- Keeps the rear cover of a heated cabinet cool to the touch: under 45 °C, with a 70 °C housing behind it and a 22 °C room.
- Lies inside the cover, whose flat inner face is 282 x 492 mm. The housing is 14.5 mm from that face, and 2.2 mm wires run along the housing.
- Datum, the face's centre. Standoffs of 7.1 mm diameter cross the gap at x ±107, y ±150.
- A thermal switch at x 0, y 85 fills the gap; with flange and terminals it is about 40 mm across.
- Wires come through the housing at x 0, y −190 and bend there. An earth terminal on the cover at x −20, y −200 reaches 16 mm towards the middle.
- Must not burn or sag when hot. Fitted by hand without tools.
- 600 a year.

With 10 mm of foam at 0.035 W/mK the resistance is 0.010/0.035 = 0.29 m²K/W, against about 0.1 for the air film outside the cover. The cover then warms by 48 x 0.1/0.39 = 12 K, to about 34 °C. The same 10 mm leaves 4.5 mm for the 2.2 mm wires, so they aren't crushed against the housing.

The material is flame-retardant melamine foam with an adhesive back, good for 180 °C. It sticks to the cover and needs no fasteners.

The mat is a plain 280 x 490 mm rectangle, 1 mm inside the flat face all round, so it doesn't ride up on the folds. Four 14.2 mm holes clear the standoffs by about 3.5 mm all round, so it needs no exact placing by hand. Two 60 mm round windows clear the thermal switch and the wires' exit, and the lower one also leaves the earth terminal free. All edges are straight cuts through one thickness, so one simple die makes it.

The part in OpenSCAD (millimetres):

```openscad
// Insulation. Lines the cover, outside the chamber's air.

$fn = 96;

SHEET = 1.5;
BEND_R = 1.5;
BEND = SHEET + BEND_R;
STANDOFF_D = 7.1;
WALL_SCREW_X = 107;
GROMMET_AT = [0, -190];
COVER_W = 288;
COVER_H = 498;
COVER_SCREW_PITCH = 300;
INSULATION_T = 10;
INSULATION_WINDOW = 60;
HEATER_R = 85;
CUTOUT_AT = [0, HEATER_R];
SIDES = [-1, 1];
eps = 0.01;

function grid(w, h) = [for (sy = SIDES, sx = SIDES) [sx * w / 2, sy * h / 2]];

COVER_SCREWS = grid(2 * WALL_SCREW_X, COVER_SCREW_PITCH);

module hole(r) {
    translate([0, 0, -eps])
        cylinder(r = r, h = INSULATION_T + 2 * eps);
}

module mat() {
    difference() {
        translate([0, 0, INSULATION_T / 2])
            cube([COVER_W - 2 * BEND - 2, COVER_H - 2 * BEND - 2, INSULATION_T], center = true);
        for (p = COVER_SCREWS)
            translate(p) hole(STANDOFF_D);
        for (p = [CUTOUT_AT, GROMMET_AT])
            translate(p) hole(INSULATION_WINDOW / 2);
    }
}

mat();
```
